The controller of a turning rack has to know when one of its 41 vials stands under the needle, and which position is home. A slotted light barrier reads your part, which turns with the rack.

Angles and radii are from the rack's axis; the needle is at 90°. The part lies on a belt pulley, flange 67 mm across, round its 25 mm hub. The pulley has two M3 threads at radius 20, at 210° and 330°. The barrier's gap is 5 mm high and open inwards; its bottom is at radius 44 and its beam at radius 39, with a 0.5 mm aperture. The barrier stands at 90° and slides 3 mm to either side; at assembly it is set to the mean of two opposite vials.

A second sensor, under the rack, sees metal while a vial is under the needle, and a hole half way between two. The needle may go down only while the barrier is lit and this sensor sees metal.

The vials stand at radius 165, and a vial's signal may last only while it is within 1.2 mm of its place. Speed is 36°/s. Dry, inside the case. 120 a year.

How exact the signal must be sets the slot. A 0.5 mm slot over the 0.5 mm aperture is at half light when it is 0.25 mm off. At the vials that is 0.25 × 165 / 39 = 1.06 mm, inside the 1.2 allowed if the disc runs true.

The part is a flat disc of 0.5 mm stainless 304, cut by laser. One cut makes all the slots, so their spacing needs no further work. It is 84 mm across, 2 mm short of the gap's bottom. The 41 slots reach 6 mm in from the rim, from radius 42 to 36, with the beam in the middle.

One more slot at 270° marks home. With 41 vials that angle falls exactly half way between two others, and 2.3 mm of metal is left on each side. This slot lights the barrier with no vial under the needle; the second sensor then sees a hole, which marks the position as home and keeps the needle up. The 25.2 mm bore centres the disc on the pulley's hub only within 0.1 mm. So far off, the signal would last to 0.35 × 165 / 39 = 1.48 mm at some vials, 0.28 too much. The disc is therefore set true before the pulley goes into the case: the pulley is clamped on a mandrel of its shaft's size, and the disc is shifted under a dial gauge, for which the bore and the 3.4 mm screw holes leave room. With the screws tight, its rim may run out by no more than 0.05 mm; the disc is then at most 0.025 mm off centre, which gives 0.275 × 165 / 39 = 1.16 mm. The two screws are unevenly spaced, so it cannot go on half a turn out.

The part in CadQuery (millimetres):

```python
"""Home disc. One slot a vial, in phase with the needle's station; one more, half way between two of them, marks home."""

import math
import cadquery as cq

CLEAR = {2: 2.4, 3: 3.4, 4: 4.5, 5: 5.5}  # clearance holes by thread
VIALS = 41
STATION = 90  # the needle stands over the rearmost vial
DISC_ANGLES = (210, 330)
LARGE_HUB = (25, 7)
DISC_D, DISC_T, DISC_R, DISC_SLOT = 84, 0.5, 20, (0.5, 6)  # on a disc that runs true, a slot is in the light while its vial is within 1.1 of the needle


def polar(r, angle):
    return r * math.cos(math.radians(angle)), r * math.sin(math.radians(angle))


DISC_SCREWS = [polar(DISC_R, a) for a in DISC_ANGLES]

wide, deep = DISC_SLOT
disc = (
    cq.Workplane("XY")
    .circle(DISC_D / 2)
    .circle(LARGE_HUB[0] / 2 + 0.1)  # leaves room to set the disc true with a dial gauge
    .extrude(DISC_T)
    .pushPoints(DISC_SCREWS)
    .circle(CLEAR[3] / 2)
    .cutBlind(DISC_T)
    .polarArray(DISC_D / 2, STATION, 360, VIALS)
    .rect(2 * deep, wide)
    .cutBlind(DISC_T)
    .pushPoints([(0, -DISC_D / 2)])
    .rect(wide, 2 * deep)
    .cutBlind(DISC_T)
)

result = disc
```
